Background: each lifting rope of a wearable hoist ends in a hand control with a hook below it. This piece closes the control's back. Coordinates (x, y) in mm count from the rope's entry, y upward.

- The aluminium body has corners at (−38, 36), (−38, −40), (−19, −48), (−19, −102), (−28, −107), (−28, −112), (12, −112), (12, −10), (6, 0), (−10, 0) and (−30, 36), all rounded. Stay within it.
- M4 threads at (−33, 30), (−23, 13), (7, −22), (−17, −39), (−13.5, −54), (6, −97) and (−12, −104).
- A cord connector snaps into an 8 mm hole at (−22, −2), in a panel of about 2 mm.
- The empty hook must pull its rope out by weight. This piece should add at least 60 g.
- A reed switch at (−6.75, −12) senses a magnet in the boom above; its field must not be disturbed.
- Handled all day; 60 a year.

A cover is normally made light, but this one has to weigh something. Its outline encloses about 4,800 mm² after the holes. In aluminium of 1.9 mm that would be about 25 g; in stainless steel it is about 72 g, over the 60 g asked.

Mild steel would weigh the same, but would draw the magnet's field away from the reed switch. Austenitic 304 is practically non-magnetic, so the switch still sees the magnet.

The plate is a flat laser-cut blank, 1.9 mm thick, which also suits the snap-in connector. It follows the body's outline and corner radii, so no edge stands out in the hand. Seven 4.5 mm holes clear the M4 screws, and one of 8 mm takes the connector. It is tumbled to take off the burrs, then powder-coated.

The model, in build123d:

```python
"""Control back."""

import math
from build123d import *

Z = Vector(0, 0, 1)
PITCH = {3: 0.5, 4: 0.7, 5: 0.8, 6: 1, 7: 0.75, 8: 1.25}
CLEAR = {3: 3.4, 4: 4.5, 5: 5.5, 6: 6.6, 8: 9}
GRIP_PLATE = 1.9
GRIP_END = -112
GRIP = [(-38, 36, 4), (-38, -40, 4), (-19, -48, 5), (-19, GRIP_END + 10, 5), (-28, GRIP_END + 5, 2), (-28, GRIP_END, 2), (12, GRIP_END, 4), (12, -10, 4), (6, 0, 2), (-10, 0, 4.1), (-30, 36, 4)]
GRIP_SCREWS = [(-33, 30), (-23, 13), (7, -22), (-17, -39), (-13.5, -54), (6, -97), (-12, -104)]
CORD_ENTRY = (-22, -2)


def corner(a, b, c):
    """The rounding of corner b = (x, y, radius): its start, middle and end, and the angle that it turns."""
    p, r = Vector(*b[:2]), b[2] if len(b) > 2 else 0
    u, v = (p - Vector(*a[:2])).normalized(), (Vector(*c[:2]) - p).normalized()
    turn = math.atan2(u.cross(v).Z, u.dot(v))
    back = r * abs(math.tan(turn / 2))
    middle = p + (v - u).normalized() * (r / math.cos(turn / 2) - r) if r else p
    return p - u * back, middle, p + v * back, math.degrees(turn)


def joined(bends, plane):
    edges = []
    for (start, middle, end, *_), following in zip(bends, bends[1:] + bends[:1]):
        if (end - start).length > 1e-6:
            edges.append(Edge.make_three_point_arc(start, middle, end))
        if (following[0] - end).length > 1e-6:
            edges.append(Edge.make_line(end, following[0]))
    face = Face(Wire(edges))
    return plane * (face if face.normal_at().Z > 0 else -face)


def outline(points, plane=Plane.XY):
    """A face through corners (x, y) or (x, y, radius)."""
    return joined([corner(points[k - 1], p, points[(k + 1) % len(points)]) for k, p in enumerate(points)], plane)


def half_section(profile):
    """The face to revolve about z, from points (radius, z)."""
    return outline(profile, Plane.XZ)


def hole_shapes(holes):
    """What the holes take away. A blind thread is drilled three pitches deeper."""
    shapes = []
    for h in holes:
        r, start = h.d / 2, -0.5
        profile = [(0, start), (r + h.mouth, start)] + ([(r + h.mouth, 0), (r, h.mouth)] if h.mouth else []) + [(r, h.depth)]
        if h.blind and h.kind == "tap":
            core = (h.d - PITCH[h.d]) / 2
            profile += [(core, h.depth), (core, h.depth + 3 * PITCH[h.d])]
        profile.append((0, profile[-1][1] + 0.6 * profile[-1][0] * h.blind))
        shapes.append(Plane(h.at, z_dir=h.along) * Solid.revolve(half_section(profile), 360, Axis.Z))
    return shapes


def blank(points, holes=(), windows=()):
    """A flat blank with round holes (x, y, d) and windows."""
    with BuildSketch() as flat:
        add(outline(points))
        for x, y, d in holes:
            with Locations((x, y)):
                Circle(d / 2, mode=Mode.SUBTRACT)
        for window in windows:
            add(outline(window), mode=Mode.SUBTRACT)
    return flat.face()


def plate(flat, thickness, holes=()):
    with BuildPart() as piece:
        extrude(flat, thickness, dir=Z)
        if holes:
            add(hole_shapes(holes), mode=Mode.SUBTRACT)
    return piece.part


def control_plate_flat(*more):
    """The plate adds to the weight that pulls the empty hook's rope out; it is austenitic, so that the field of the boom's magnet reaches the reed."""
    return blank(GRIP, [*((*p, CLEAR[4]) for p in GRIP_SCREWS), *more]), GRIP_PLATE


CORD_HOLE = (*CORD_ENTRY, 8)

result = plate(*control_plate_flat(CORD_HOLE))
```
